Hands must be kept off a chain drive that turns a soil brush at 200 rpm beside a tray conveyor. From the brush shaft's axis, seen from the front, the motor's shaft lies 330 mm away, down to the left at 67.5° below level; both sprockets carry chain out to 38 mm radius, and the shafts end 69 mm in front of the drive plate's face. Two pillars with M6 threads stand 80 mm high on that face, 90 and 170 mm along the line from brush to motor, and a 2 mm back sheet lies on that face and reaches out all round the drive. The air is full of soil dust; 20 covers are needed a year and must come off for chain service.

Twenty a year rules out a pressed cover, so this is a tray folded from 2 mm mild steel, with a flange along each of its five edges, and painted.

Seen from the front it is 380 mm wide and 550 mm high. A slanting edge at the upper left leaves out a corner where no part of the drive lies. The nearest flange stands about 40 mm from the chain.

The face lies on the pillars, 80 mm from the drive plate, and so clears the shaft ends by 11 mm. The flanges make the tray 80 mm deep and end on the back sheet.

Two 6.6 mm holes take M6 screws into the pillars, so the cover comes off with one key. The flanges stop short at the corners, which lets each be folded without welding; these small openings are more than 120 mm from the chain.

The part in CadQuery (millimetres):

```python
"""Bed brush guard. Its origin lies on the brush shaft's axis, in the cover's outer face, 82 in front of the drive plate's face.
x runs toward the motor's shaft and z toward the drive plate, so the cover is drawn as seen from behind."""

import math
import cadquery as cq

UP = cq.Vector(0, 0, 1)
BEND = 2  # inside radius of every fold, in sheet thicknesses
SHEET_T, GUARD_GAP, GUARD_SCREWS = 2, 80, (90, 170)
BRUSH_SLANT = 67.5


def pan(outline, depth, t, holes):
    """A sheet on z = 0 with a flange folded up along each edge of its anticlockwise outline; holes maps a diameter to its places."""
    corners = [cq.Vector(*p) for p in outline]
    ways = [(b - a).normalized() for a, b in zip(corners, corners[1:] + corners[:1])]
    r = BEND * t
    inset = r + t
    floor = [c + (ways[k] - ways[k - 1]) * (inset / ways[k - 1].cross(ways[k]).z) for k, c in enumerate(corners)]

    blank = cq.Workplane("XY").polyline([(p.x, p.y) for p in floor]).close()
    for d, points in holes.items():
        blank = blank.pushPoints(points).circle(d / 2)
    sheet = blank.extrude(t)

    for way, a, b in zip(ways, floor, floor[1:] + floor[:1]):
        edge = cq.Plane(origin=(a + b) * 0.5, xDir=way.cross(UP), normal=way * -1)
        flange = (
            cq.Workplane(edge)
            .moveTo(-t, 0)
            .lineTo(0, 0)
            .tangentArcPoint((inset, inset), relative=False)
            .lineTo(inset, depth)
            .lineTo(r, depth)
            .lineTo(r, inset)
            .tangentArcPoint((0, t), relative=False)
            .lineTo(-t, t)
            .close()
            .extrude((b - a).Length / 2 - t, both=True)
        )
        sheet = sheet.union(flange)
    return sheet


def brush_outline(*corners):
    """corners: as seen from the front, about the brush's axis."""
    turn = math.radians(180 - BRUSH_SLANT)
    c, s = math.cos(turn), math.sin(turn)
    return [(round(x * c - y * s), -round(x * s + y * c)) for x, y in reversed(corners)]


# x from the driven shaft to the gearmotor
outline = brush_outline((80, 150), (-70, 150), (-300, -170), (-300, -400), (80, -400))

result = pan(outline, GUARD_GAP, SHEET_T, {6.6: [(x, 0) for x in GUARD_SCREWS]})
```
